On the flat roof of a delivery robot, guests read and touch a display that needs a housing. Its datum is the centre of its foot. The display measures 232 x 140 x 8 mm with a visible area of 224 x 126 mm, lies face up, and is held from below. A snap-in status light, 78 x 22 mm with a 74.6 x 18.4 mm body, faces forward 71 mm left of centre and 29 mm up. Two speakers, 70 x 15 mm, sit 50 mm to each side behind the front's foot. The roof extends 188 mm to each side, and a stop button begins 102 mm behind the datum. Screws come up through the roof. Allow for a 40 N press on the glass; the yearly need is 2,000.

Openings on the top and front, and bosses that all point down, make this a moulding. PC-ABS stands handling, and 2.5 mm walls are enough for 40 N. One slide forms the window of the status light; everything else draws vertically.

The body is 241 x 176 mm at the foot and 52 mm high, which leaves room for the status light above a 208 x 11 mm speaker slot. The top opening, 225 x 127 mm, leaves 3.5 mm of the display's border at the sides and 6.5 mm at front and rear for a bonded gasket.

Four short bosses at 76 mm before and behind the middle, just past the display's edge, hold a bracket across its back. A 40 N press in the middle puts 10 N on each; one near a side loads them more.

The roof screws can't pass the display, which reaches 116 mm to each side. So low wings slope out to 178 mm, and their bosses, 12 mm deep at 130 mm, take the screws from inside the cap.

The part in CadQuery (millimetres):

```python
"""Console."""

import math
import cadquery as cq

SIDES = (-1, 1)
THIN_WALL = 2.5
DRAFT = 1
PILOT, BOSS_D = 2.8, 7  # for 3.5 tapping screws
ROOF_Z = 998
HEIGHT, CONSOLE_W, CONSOLE_ROUND, WING_X, WING_Z = 1050, 240, 8, 178, 1014
CONSOLE_L = 176
CONSOLE_SCREW = (130, 55)
SLOT_W = 208
SLOT_H = 11
READOUT_W, READOUT_H, READOUT_X, READOUT_Z = 78, 22, -71, 1027
DISPLAY, DISPLAY_VIEW, GASKET_T, DISPLAY_SCREW = (232, 140, 8), (224, 126), 1, (14, 76)  # 10.1 inch
REAR = (0, 1, 0)


def tan(degrees):
    return math.tan(math.radians(degrees))


def four(x, y, centre=(0, 0)):
    return [(centre[0] + i * x, centre[1] + j * y) for j in SIDES for i in SIDES]


def block(plane, w, h, r, depth, draft=DRAFT):
    """A block with round corners that narrows away from the plane."""
    outline = cq.Sketch().rect(w, h).vertices().fillet(r)
    return cq.Workplane(plane).placeSketch(outline).extrude(depth, taper=draft)


def pin(at, d, length, draft=0.6):
    """A round boss or core pin that is d across at its foot; a negative draft widens it."""
    return cq.Workplane(obj=cq.Solid.makeCone(d / 2, d / 2 - length * tan(draft), length, cq.Vector(*at)))


def boss(body, at, length, d=BOSS_D, hole=PILOT, floor=1):
    """Adds a cored screw boss from its mouth up into the wall that carries it."""
    return body.union(pin(at, d, length, -0.6)).cut(pin(at, hole, length - floor))


def console_body(inset=0):
    """About the middle of its foot, on the cap's roof."""
    slope = (WING_Z - ROOF_Z - THIN_WALL) / (WING_X - CONSOLE_W / 2)
    top = THIN_WALL - inset + WING_X * slope
    wedge = (
        cq.Workplane("XZ")
        .polyline([(-top / slope, 0), (top / slope, 0), (0, top)])
        .close()
        .extrude(CONSOLE_L, both=True)
    )
    return (
        block("XY", 2 * WING_X - 4 * inset, CONSOLE_L - 2 * CONSOLE_ROUND - 4 - 2 * inset, 30 - inset, 30, 3 * DRAFT)
        .intersect(wedge)
        .union(block("XY", CONSOLE_W + 1 - 2 * inset, CONSOLE_L - 2 * inset, CONSOLE_ROUND - inset, HEIGHT - ROOF_Z - inset))
        .faces(">Z")
        .edges()
        .fillet(3 - inset)
    )


DISPLAY_Z = HEIGHT - THIN_WALL - 0.7 * GASKET_T - DISPLAY[2]

ceiling = HEIGHT - ROOF_Z - THIN_WALL
view_plane = cq.Plane((0, 0, ceiling))
slot_plane = cq.Plane((0, -CONSOLE_L / 2, 0))
readout_plane = cq.Plane((READOUT_X, -CONSOLE_L / 2 - 1, READOUT_Z - ROOF_Z), (1, 0, 0), REAR)

console = (
    console_body()
    .cut(console_body(THIN_WALL))
    .cut(block(view_plane, DISPLAY_VIEW[0] + 1, DISPLAY_VIEW[1] + 1, 2, THIN_WALL, 2))
    .cut(block(slot_plane, SLOT_W, 12, 1.5, SLOT_H, 3))
    .cut(block(readout_plane, READOUT_W - 3, READOUT_H - 3, 1, 5, 2))
)
for x, y in four(*CONSOLE_SCREW):
    console = boss(console, (x, y, 0), 12, floor=1.5)
for x, y in four(*DISPLAY_SCREW):
    console = boss(console, (x, y, DISPLAY_Z - ROOF_Z), HEIGHT - DISPLAY_Z - 1.5)

result = console
```
